The drone's battery is lifted out by hand at every refill, and this is the case round its cells. Datum: centre of the battery, level with the tops of its two guides; x across, z up.

- Cells: an 11 kg block in a frame, 246 × 135 mm at its foot, 232 mm high, loaded from above.
- Guides: an upright channel each side, 110 mm long, 17 mm wide, from x ±134.5 to its bottom at ±143.5. The case slides down in them and rests on their tops. In the right channel two M3 screw heads, 5.5 mm across, stand 3 mm out of the bottom, on the middle line at z -12 and -28.
- Latch: a spring leaf on the right, inner face at x 146, with a window 21 mm wide from z 26 to 46. It must snap in by itself.
- Lid: sits at z 46, on four 2.9 mm tapping screws at x ±139.5, y ±50.

Allow three times the weight in flight. The case must not feed a fire. Spray and 0 to 40 °C; 20,000 a year.

A cell fire is the worst case, so I choose flame-retardant PC-ABS V0, which is also tough enough for daily handling. The case is moulded with 2.5 mm walls.

The lower body is 266 × 146 mm and passes between the guides with 1.5 mm a side. At the datum it steps out to 287 × 149 mm, and that step rests on the guide tops. Its floor lies 210 mm lower. The body narrows 0.8° downward, enough for release while the cell frame still fits at the foot.

Two ribs each side run in the channel, with 0.2 mm of play. They locate the battery without a solid block that would sink, and slides in the mould form them. The 10.8 mm between the two lets the 5.5 mm screw heads pass.

On the right, four ramped ribs make the latch's lug. They push the leaf aside on the way down, and their flat tops catch under the window's edge. The lid's screws enter four bosses in the wide upper part, clear of the cells.

The model, in CadQuery:

```python
"""Battery case. Its step rests on the guides, its ribs slide in them, and a ramped lug takes the latch.

Here z = 0 lies 590 mm below the datum, so the guides' tops are at z = 590.
"""

import math
import cadquery as cq

SIDES = (-1, 1)
MOULD_DRAFT = 1
CORNER_R, RIB_ROOT_R = 1.2, 0.8  # inside corners of mouldings: between walls, and at ribs and bosses
PILOT = 2.3
BOSS_D = 6
BEAM_X = 168
BEAM_W = 24
CROSS_HALF = BEAM_X - BEAM_W / 2
GUIDE_TOP = 590
GUIDE_H = 110
GUIDE_HALF = [(0, 44), (0, 24), (-19, 24), (-19, 11), (-10, 11), (-10, 0), (-12.5, 0), (-12.5, 8.5), (-21.5, 8.5), (-21.5, 26.5), (-2.5, 26.5), (-2.5, 44)]
BATTERY_SIZE = (266, 146, 14)
BATTERY_Z = (380, 636, 672)
BATTERY_STEP = 5
BATTERY_WALL = 2.5
LID_SCREWS = [(s * 139.5, y) for s in SIDES for y in (-50, 50)]
RIB_TIP, RIB_Y, RIB_T = 143.3, 6.9, 3  # 0.2 of play in the guides
LATCH_X = CROSS_HALF + GUIDE_HALF[4][0]
LATCH_GAP = 1.5
LUG_REACH = 5.5
LUG_H = 16
LUG_RIBS = (-7.8, -2.6, 2.6, 7.8)


def tan(angle):
    return math.tan(math.radians(angle))


def grown(size, by):
    """The outline moved outward all round."""
    width, height, radius = size
    return width + 2 * by, height + 2 * by, radius + by


def drafted(size, start, end, draft=MOULD_DRAFT):
    """An extrusion that narrows by its draft from the level start to the end."""
    width, height, radius = size
    profile = cq.Sketch().rect(width, height).vertices().fillet(radius).reset()
    return cq.Workplane("XY", origin=(0, 0, start)).placeSketch(profile).extrude(end - start, taper=draft)


def pins(points, level, d, length, draft):
    """Round bosses or core pins down from a level, d across at their start."""
    cone = cq.Solid.makeCone(d / 2, d / 2 - length * tan(draft), length, dir=cq.Vector(0, 0, -1))
    return cq.Workplane("XY", origin=(0, 0, level)).pushPoints(points).eachpoint(lambda loc: cone.moved(loc))


BATTERY_TOP = (2 * (LATCH_X - LATCH_GAP), BATTERY_SIZE[1] + BATTERY_STEP, BATTERY_SIZE[2])

floor, rim, _ = BATTERY_Z

# body, with its step
case = drafted(BATTERY_SIZE, GUIDE_TOP, floor, draft=0.8).faces("<Z").edges().fillet(CORNER_R + BATTERY_WALL)
case = case.union(drafted(BATTERY_TOP, rim, GUIDE_TOP))
half_x, half_y = BATTERY_SIZE[0] / 2, BATTERY_SIZE[1] / 2
case = case.edges(
    cq.selectors.BoxSelector((-half_x - 1, -half_y - 1, GUIDE_TOP - 1), (half_x + 1, half_y + 1, GUIDE_TOP + 1))
).fillet(CORNER_R)

# ribs that slide in the guides
rib_start = half_x - 2
rib_z = GUIDE_TOP + 1 - GUIDE_H / 2
ribs = (
    cq.Workplane("YZ", origin=(rib_start, 0, rib_z))
    .pushPoints([(-RIB_Y, 0), (RIB_Y, 0)])
    .rect(RIB_T, GUIDE_H)
    .extrude(RIB_TIP - rib_start, taper=0.6)
)
case = case.union(ribs).union(ribs.mirror("YZ"))
case = case.edges(
    cq.selectors.BoxSelector((-half_x, -RIB_Y - RIB_T, rib_z - 6), (half_x, RIB_Y + RIB_T, rib_z + 6))
).fillet(RIB_ROOT_R)

# ramped lug for the latch
wall = BATTERY_TOP[0] / 2
lug = (
    cq.Workplane("XY", origin=(wall + (LUG_REACH - 1) / 2, 0, rim))
    .pushPoints([(0, y) for y in LUG_RIBS])
    .rect(LUG_REACH + 1, RIB_T)
    .extrude(-LUG_H - 3, taper=0.6)
)
ramp = (
    cq.Workplane("XZ", origin=(wall, 0, rim - LUG_H))
    .polyline([(-LUG_REACH, 2 - LUG_H), (2 * LUG_REACH, 2 - LUG_H), (2 * LUG_REACH, 2 * (LUG_H - 2))])
    .close()
    .extrude(20, both=True)
)
case = case.union(lug.cut(ramp))

# cavity
case = case.cut(
    drafted(grown(BATTERY_SIZE, -BATTERY_WALL), GUIDE_TOP + 3, floor + BATTERY_WALL, draft=0.8)
    .faces("<Z").edges().fillet(CORNER_R)
)
case = case.cut(
    drafted(grown(BATTERY_TOP, -BATTERY_WALL), rim, GUIDE_TOP + BATTERY_WALL)
    .faces("<Z").edges().fillet(CORNER_R)
)

# bosses for the lid's tapping screws
case = case.union(pins(LID_SCREWS, rim, BOSS_D - 0.8, rim - GUIDE_TOP - 1, -0.55))
case = case.cut(pins(LID_SCREWS, rim, PILOT + 0.1, 12, 0.6))

result = case
```
